This part carries 38 A from a crimped 6 mm² class 5 conductor, stripped 9 mm, to a 4 mm pin in an outdoor solar connector, and locks that pin against a 75 N pull. Measured from the cable end, its insulating housing has a bore of 4.92 mm from 8.2 to 11.1, a 4.7 bead to 12, a cone to 5.42 at 13, that size to 16, and at least 6.1 beyond; no metal may pass 39.5, which keeps 8 of air to a fingertip. The pin has two opposite round lugs, 1.2 in diameter and 6 over their ends, 12.2 behind its tip; they enter, turn 90° clockwise, seen facing the socket, with centres at 36.7, then rest at 37.3. Inside go a contact band, 8.4 long and 4.97 across, which closes to pass 4.6, and a 3 mm rubber cord, 9.8 long, which the pin squeezes by 1.9 when locked. We need 300,000 a year.

One piece has to conduct, crimp and lock, so I turn it from half-hard C260 brass, which crimps without splitting, and tin it over nickel.

The barrel is 5 mm outside with a 3.6 mm bore, which leaves 9.5 mm² of metal. Behind it, a 4.7 mm groove takes the housing's bead, a 5.5 mm knurl resists twist, and the 6 mm shank's shoulder stops the housing.

From the other end come a 2.8 mm hole that grips the cord, a 4.1 mm bore that centres the pin, and a 4.9 mm recess, 8.6 long, for the band. The wall round the recess still has 9.4 mm².

The lock is milled through the mouth's 0.7 mm wall from outside. Slots 1.5 mm wide lead to tracks and to seats 0.6 deep. In bending, each 1.6 mm hook sees 94 MPa from the pull, and more with the cord's push. A 1.5 mm cross hole drains the plating baths.

CAD program (OpenSCAD, mm):

```openscad
// Contact carrier.

$fn = 96;
eps = 0.01;

COLLAR_FRONT = 23;
NOSE_L = 26;
NOSE_TIP = COLLAR_FRONT + NOSE_L;
SETBACK = 9.5;  // leaves 8 of air between the socket and a fingertip
BARREL_D = 5;
BARREL_L = 11;
EDGE = 0.15;
CRIMP_D = 3.6;  // 6 mm2 class 5 strands, IEC 60228
CRIMP_DEPTH = 9.5;
CRIMP_LEAD = 0.4;
DRILL_POINT = 0.18;  // of a 140 degree drill, in diameters
SHANK_D = 6;
SHANK_Z = 16;
CARRIER_L = NOSE_TIP - SETBACK;
ANCHOR_D = 4.7;
ANCHOR_W = 1;
KNURL_D = 5.5;  // takes the twist, and is drawn plain
KNURL_Z = 13;
SOCKET_D = 4.1;
SOCKET_Z = 19.5;
MOUTH_D = 4.6;
SLOT_W = 1.5;
SLOT_LEAD = 1.2;
HOOK_W = 1.6;
DETENT = 0.6;
TRACK_Z = CARRIER_L - HOOK_W - DETENT - SLOT_W;
TRACK_CHORD = 1.85;
TRACK_ANGLE = -45;
BUFFER_Z = 17;
BUFFER_HOLE_D = 2.8;
DRAIN_D = 1.5;  // lets the plating baths run through the socket
DRAIN_Z = 17.6;
RAIL_Z = 3.1;
RAIL_W = 1.6;
FOOT_Z = -3.7;
BAND_L = RAIL_Z + RAIL_W - FOOT_Z;
RECESS_D = 4.9;  // its seat in the carrier
RECESS_L = BAND_L + 0.2;
RECESS_LIP = 0.6;
RECESS_Z = TRACK_Z - RECESS_LIP - RECESS_L / 2;

barrel = BARREL_D / 2;
shank = SHANK_D / 2;
crimp = CRIMP_D / 2;
hole = BUFFER_HOLE_D / 2;
socket = SOCKET_D / 2;
mouth = MOUTH_D / 2;

// The carrier's groove and knurl, as [radius, z] from the barrel to the shank.
stem_outline = [
    [barrel, BARREL_L],
    [ANCHOR_D / 2, BARREL_L],
    [ANCHOR_D / 2, BARREL_L + ANCHOR_W],
    [KNURL_D / 2, KNURL_Z],
    [KNURL_D / 2, SHANK_Z]
];

module body() {
    rotate_extrude()
        polygon(concat(
            [[0, 0], [barrel - EDGE, 0], [barrel, EDGE]],
            stem_outline,
            [[shank - EDGE, SHANK_Z], [shank, SHANK_Z + EDGE],
             [shank, CARRIER_L - EDGE], [shank - EDGE, CARRIER_L], [0, CARRIER_L]]
        ));
}

module crimp_bore() {
    rotate_extrude()
        polygon([
            [0, -eps], [crimp + CRIMP_LEAD, -eps], [crimp + CRIMP_LEAD, 0],
            [crimp, CRIMP_LEAD], [crimp, CRIMP_DEPTH],
            [0, CRIMP_DEPTH + DRILL_POINT * CRIMP_D]
        ]);
}

// buffer's hole, guide bore, mouth and recess
module socket_bore() {
    rotate_extrude() {
        polygon([
            [0, BUFFER_Z], [hole, BUFFER_Z],
            [hole, SOCKET_Z - DRILL_POINT * (SOCKET_D - BUFFER_HOLE_D)],
            [socket, SOCKET_Z], [socket, RECESS_Z],
            [mouth, RECESS_Z], [mouth, CARRIER_L - EDGE],
            [mouth + EDGE, CARRIER_L], [mouth + EDGE, CARRIER_L + eps],
            [0, CARRIER_L + eps]
        ]);
        translate([0, RECESS_Z - RECESS_L / 2])
            square([RECESS_D / 2, RECESS_L]);
    }
}

// slots and their lead-ins
module slots() {
    w = SLOT_W / 2;
    rotate([90, 0, 90])
        linear_extrude(height = 2 * SHANK_D, center = true)
            polygon([
                [-w, TRACK_Z], [w, TRACK_Z],
                [w, CARRIER_L - SLOT_LEAD], [w + SLOT_LEAD, CARRIER_L],
                [w + SLOT_LEAD, CARRIER_L + eps], [-w - SLOT_LEAD, CARRIER_L + eps],
                [-w - SLOT_LEAD, CARRIER_L], [-w, CARRIER_L - SLOT_LEAD]
            ]);
}

module tracks() {
    for (a = [0, 180])
        rotate(TRACK_ANGLE + a)
            translate([TRACK_CHORD, -SHANK_D / 2, TRACK_Z])
                cube([shank, SHANK_D, SLOT_W]);
}

module seats() {
    rotate([90, 0, 0])
        linear_extrude(height = 2 * SHANK_D, center = true)
            hull()
                for (z = [0, DETENT])
                    translate([0, TRACK_Z + SLOT_W / 2 + z])
                        circle(d = SLOT_W);
}

module drain() {
    translate([0, 0, DRAIN_Z])
        rotate([90, 0, 0])
            cylinder(d = DRAIN_D, h = 2 * SHANK_D, center = true);
}

module carrier() {
    difference() {
        body();
        crimp_bore();
        socket_bore();
        slots();
        tracks();
        seats();
        drain();
    }
}

carrier();
```
